Wires run through the hollow motor shaft of a robot joint, and this part keeps them off the shaft, which spins at up to 2,020 rpm, while bringing the slow output's angle up to an encoder at the far end. Heights count from its foot, where a 0.8 mm stainless diaphragm, fixed to the output and with a 20.1 mm hole that has a flat 9.75 mm from its centre, is to be welded on at a known angle; above it come a 21.2 mm bore in the output flange, the shaft's 23 mm bore up to 125.8 mm, a ball bearing with a 20 mm bore from 126.3 to 130.3 mm, and the encoder ring, also for 20 mm, from 134.9 to 143.4 mm, with an M3 set screw at 140.7 mm. Plastic bushes for a 17 mm bore go into both mouths, and yearly demand is 2,000.

The gap between the wires' bushes and the spinning shaft leaves little wall, and the foot must weld to stainless steel. Drawn tube of 304 suits both: 21 mm outside and 17 mm inside, turned only at its ends.

In the shaft's 23 mm bore that leaves 1 mm all round. Just before the bearing the outside steps down to a journal of 19.99 mm, a sliding fit, so the tube can move lengthwise as the joint warms. A 15° cone, 1 mm long, leads it into the bearing, which is out of sight during assembly.

The foot is turned to 20 mm over 0.8 mm, so it fills the diaphragm's hole flush for the weld.

Two flats, 0.3 mm deep, lie in line. The lower one keys the diaphragm; the upper one, 4.5 mm long, takes the encoder's set screw. A replaced encoder ring therefore finds the same zero. The length is 143.4 mm, level with the ring's top.

CAD program (OpenSCAD, mm):

```openscad
// Large wire tube. Guards the wires from the rotor shaft, and brings the output's angle up to its encoder.

$fn = 96;

BEARING_GRIP = 0.004;  // taken off the journal's radius, so that it slides in its bearing
PLATE = 5;
STANDOFF = 15;  // the board stands on the rear plate
BOARD = 1.6;
RING_HEIGHT = 4;  // encoders
READER = [5, 5, 1.1];
READ_GAP = 0.4;
RING_HUB = 4.5;
TUBE_FLAT = 0.3;
TUBE_BEARING = 4;  // ball bearing of the wire tube in the rotor shaft
TUBE_STEP = 0.5;  // step down to its journal
TUBE_LEAD = 1;
TUBE_DISC = 0.8;
EDGE = 0.2;  // chamfer at the bore's ends

// Z is the joint's axis, toward the cap; X is the port's axis.
out = 82;
band = 13;
can_top = 25;
outer = 10.5;
bore = 8.5;

seam = -out - band / 2;  // middle of the output seam
plate_top = can_top + PLATE;
board = plate_top + STANDOFF;
motor_ring = board - READER[2] - READ_GAP - RING_HEIGHT;
shaft_top = motor_ring + RING_HEIGHT;
journal_r = outer - TUBE_STEP;
output_ring = board + BOARD + READER[2] + READ_GAP;
flange_face = seam + 2.5;
tube_foot = flange_face - TUBE_DISC;
tube_top = output_ring + RING_HEIGHT + RING_HUB;

top = tube_top - tube_foot;
shoulder = shaft_top - TUBE_BEARING - 1 - tube_foot;
journal = journal_r - BEARING_GRIP;  // g5: it slides in the bearing as the joint warms

module wire_tube_section() {
    polygon([
        [bore + EDGE, 0],
        [journal_r, 0],
        [journal_r, TUBE_DISC],
        [outer, TUBE_DISC],
        [outer, shoulder - TUBE_STEP],
        [journal, shoulder],
        [journal, top - TUBE_LEAD],
        [journal - TUBE_LEAD * tan(15), top],
        [bore + EDGE, top],
        [bore, top - EDGE],
        [bore, EDGE]
    ]);
}

// Cuts a flat on the +X side, reaching the given length to both sides of z.
module flat(z, length) {
    translate([journal_r - TUBE_FLAT + 0.5, 0, z])
        cube([1, 2 * journal_r, 2 * length], center = true);
}

difference() {
    rotate_extrude() wire_tube_section();
    flat(top, RING_HUB);  // at the tube's end
    flat(0, TUBE_DISC);  // in line with it, the flat that keys the diaphragm
}
```
